- A cross frame in a survey drone's fuselage, near the wing's leading edge. It holds the body's section, ties in the equipment deck and carries the power board.
- Datum: centreline x = 0, ground z = 0.
- Fuselage inside: squarish oval, 151 wide, from z 99 to z 250; the frame is glued to it.
- Side plates: 2 thick at x ±38, each with two tabs 14 high and 3 long at z 176 and 214.
- Deck: 74 wide and 2 thick, butting on the rear face at z 191.
- Power board: M3 spacers on the front face at (±24, 229) and (±38.5, 157).
- The board's three outlets, each 10 wide and 21 high, point aft at x −22, 0 and 22, z 170. Leads also pass low on the centreline.
- Loads: up to 51 N from the deck at 4 g, and the hand force on the battery plug.
- 100 a year.

A flat frame with many openings and light loads suits laser-cut birch plywood. It glues well to the skin and the deck, and needs no tool.

It is 3 mm thick, which matches the side plates' tabs, so they finish flush. The four tab slots are 2.2 × 14.2 mm and leave 0.1 mm of glue all round. Even if the tabs took all 51 N, the pressure would be about 2 MPa (51 / (4 × 2 × 3)).

The lower window is 64 × 72 mm, from z 112 to 184. All three outlets and the low leads pass through it. Above it a solid band from z 184 to 197 backs the deck's front edge. The lower pair of board holes sits in the 13 mm posts between this window and the side slots; the upper pair sits above the top window. These 3.4 mm holes pass M3 screws into the spacers. The two side slots and the top window save weight.

The model, in FreeCAD:

```python
"""Front frame, drawn flat: x is the brief's x, y is its height z, and +z faces forward from the middle of the thickness.

In HULL, FRONT_FRAME_Y and the functions that take a body's y, y runs aft along the fuselage."""

import math
import FreeCAD as App
import Part
from FreeCAD import Vector

GLUE = 0.1  # bond line
CLEAR_M3 = 3.4
HULL = (  # y, half width, belly, back, fullness above and below
    (-405, 0, 164, 164, 2.2, 2.2), (-400, 14, 150, 177, 2.2, 2.3), (-385, 30, 134, 192, 2.3, 2.5),
    (-355, 45, 122, 208, 2.4, 2.7), (-300, 60, 113, 226, 2.5, 2.8), (-220, 71, 105, 243, 2.5, 2.8),
    (-140, 76, 99, 251, 2.5, 2.8), (-70, 77, 97, 252, 2.5, 2.8), (0, 76, 98, 250, 2.5, 2.8),
    (120, 70, 103, 240, 2.5, 2.8), (250, 59, 108, 226, 2.5, 2.8), (400, 46, 113, 210, 2.5, 2.8),
    (550, 36, 119, 194, 2.6, 2.8), (678, 28, 128, 183, 2.7, 2.7), (714, 26, 130, 182, 2.3, 2.3))
SHELL = 1.2
SKIN_GLUE = 0.18  # bond line on the free side of formed sheet
LINING = SHELL + SKIN_GLUE  # what is bonded into the fuselage begins this deep
PLY, FRAME_T = 2, 3
FRONT_FRAME_Y = -51
DECK_HALF = 37
FRAME_TAB_Z, FRAME_TAB_L = (176, 214), 14  # tabs of the side plates in the front frame
POWER_Z = 190
POWER_SCREWS = ((24, 39), (38.5, -33))  # x, y on each side


def blend(xs, ys, x):
    """The value at x on a smooth curve through the points that never overshoots them."""
    rates = [(b - a) / (v - u) for a, b, u, v in zip(ys, ys[1:], xs, xs[1:])]
    slopes = [rates[0], *(2 * p * q / (p + q) if p * q > 0 else 0 for p, q in zip(rates, rates[1:])), rates[-1]]
    k = min(max(sum(u <= x for u in xs) - 1, 0), len(rates) - 1)
    h = xs[k + 1] - xs[k]
    t = (x - xs[k]) / h
    return (1 + 2 * t) * (1 - t) ** 2 * ys[k] + t * (1 - t) ** 2 * h * slopes[k] + t * t * (3 - 2 * t) * ys[k + 1] + t * t * (t - 1) * h * slopes[k + 1]


def row_at(rows, x):
    xs, *columns = zip(*rows)
    return [blend(xs, column, x) for column in columns]


def station(rows, y, wall=0):
    """Half width, belly, back and fullness of a round-nosed body at y, wall inside its surface."""
    rooted = [(math.sqrt(row[0] - rows[0][0]), *row[1:]) for row in rows]
    outer = lambda at: row_at(rooted, math.sqrt(max(at - rows[0][0], 0)))
    ball = [(outer(y + wall * math.sin(k / 10)), wall * math.cos(k / 10)) for k in range(-15, 16)] if wall else [(outer(y), 0)]
    return (min(r[0] - d for r, d in ball), max(r[1] + d for r, d in ball), min(r[2] - d for r, d in ball), *outer(y)[3:])


def oval(rows, y, wall=0):
    """Points x, z round a body's section, from the keel."""
    half, low, high, above, below = station(rows, y, wall)
    for k in range(32):
        c, s = math.sin(k * math.pi / 16), -math.cos(k * math.pi / 16)
        n = above if s > 0 else below
        r = (abs(c) ** n + abs(s) ** n) ** (-1 / n)
        yield half * r * c, (low + high) / 2 + (high - low) / 2 * r * s


def ring(points):
    points = [Vector(x, y, 0) for x, y in points]
    curve = Part.BSplineCurve()
    curve.interpolate(Points=points, PeriodicFlag=True, Parameters=[float(k) for k in range(len(points) + 1)])
    return Part.Wire([curve.toShape()])


def rounded(r, centres):
    """Outline round equal corner arcs, counterclockwise from the one that starts at +x."""
    turn = 360 / len(centres)
    arcs = [Part.makeCircle(r, Vector(x, y, 0), Vector(0, 0, 1), k * turn, (k + 1) * turn)
            for k, (x, y) in enumerate(centres)]
    edges = []
    for arc, following in zip(arcs, arcs[1:] + arcs[:1]):
        edges += [arc, Part.makeLine(arc.Vertexes[-1].Point, following.Vertexes[0].Point)]
    return Part.Wire(edges)


def rounded_rectangle(x, y, width, height, r):
    a, b = width / 2 - r, height / 2 - r
    return rounded(r, [(x + a, y + b), (x - a, y + b), (x - a, y - b), (x + a, y - b)])


def upright_slot(x, y, length, width):
    a = (length - width) / 2
    return rounded(width / 2, [(x, y + a), (x, y - a)])


def rectangle(x, y, width, height):
    a, b = width / 2, height / 2
    return Part.makePolygon([Vector(x - a, y - b, 0), Vector(x + a, y - b, 0), Vector(x + a, y + b, 0),
                             Vector(x - a, y + b, 0), Vector(x - a, y - b, 0)])


SIDE_X = DECK_HALF + PLY / 2
POWER_HOLES = [Vector(side * x, y, 0) for x, y in POWER_SCREWS for side in (1, -1)]

wires = [ring(oval(HULL, FRONT_FRAME_Y + FRAME_T / 2, LINING))]
wires.append(rounded_rectangle(0, 148, 2 * DECK_HALF - 10, 72, 12))
wires += [upright_slot(x, 172, 64, 20) for x in (55, -55)]
wires.append(rounded_rectangle(0, 208, 2 * DECK_HALF - 18, 22, 8))
wires += [Part.Wire([Part.makeCircle(CLEAR_M3 / 2, Vector(0, POWER_Z, 0) + hole)]) for hole in POWER_HOLES]
wires += [rectangle(side * SIDE_X, z, PLY + 2 * GLUE, FRAME_TAB_L + 2 * GLUE) for side in (1, -1) for z in FRAME_TAB_Z]

profile = Part.Face(wires, "Part::FaceMakerBullseye")
frame = profile.extrude(Vector(0, 0, FRAME_T / 2)).fuse(profile.extrude(Vector(0, 0, -FRAME_T / 2)))

result = frame
Part.show(result)
```
